- A scroll pump's shaft carries a large counterweight in front. This small weight at the rear cancels the couple that remains.
- Needed: 2.8 kg mm of unbalance on the crank's side, at 1,800 rpm.
- Datum: the motor rotor's rear face, measured rearward along the shaft.
- The rotor's face at 0 and a ring 33 mm across at 12 mm clamp the weight.
- Shaft 25 mm h5. The rotor's key runs on to 11 mm, is 8 mm wide and rises to 15.5 mm from the axis, on the crank's side.
- The motor's end winding surrounds this place, 86 mm across inside at its narrowest.
- A fixed bearing carrier starts at 17 mm.
- Air, warm from the motor; no contact with the pumped gas.
- Quantity: 4,000 a year.

With 12 mm of length available, the radius has to supply the unbalance. A half disc of 37.5 mm radius on the crank's side does it, less the half hub opposite: ⅔ × (37.5³ - 20³) × 12 × 7.85 × 10⁻⁶ = 2.8 kg mm. It passes the winding with 5.5 mm to spare and pulls with 0.0028 × 188² = 100 N.

The hub of 20 mm radius goes all the way round, so the 33 mm ring bears on a full circle and the clamping force stays even.

The outline is the same through the whole thickness, so it is laser cut from mild steel plate and needs no press tool. Both faces are then milled, since the shaft's clamping passes through them and rolled plate is not flat enough. The bore is finished to 25.03 mm and its keyway broached, so the rotor's own key also sets the weight's angle. Tumbling and blackening finish it.

The model, in OpenSCAD:

```openscad
// Trim weight. On the crank's side, it cancels the couple of scroll and counterweight.

$fn = 96;

shaft_d = 25;
hub_bore = shaft_d + 0.03;
weight_hub_r = 20;
trim_t = 12;
trim_r = 37.5;
key_w = 8;
keyway_top = 15.8;

module keyed_bore(d) {
    circle(d = d);
    translate([-key_w / 2, 0])
        square([key_w, keyway_top]);
}

linear_extrude(trim_t)
    difference() {
        union() {
            intersection() {
                circle(trim_r);
                translate([-trim_r, 0])
                    square([2 * trim_r, trim_r]);
            }
            circle(weight_hub_r);
        }
        keyed_bore(hub_bore);
    }
```
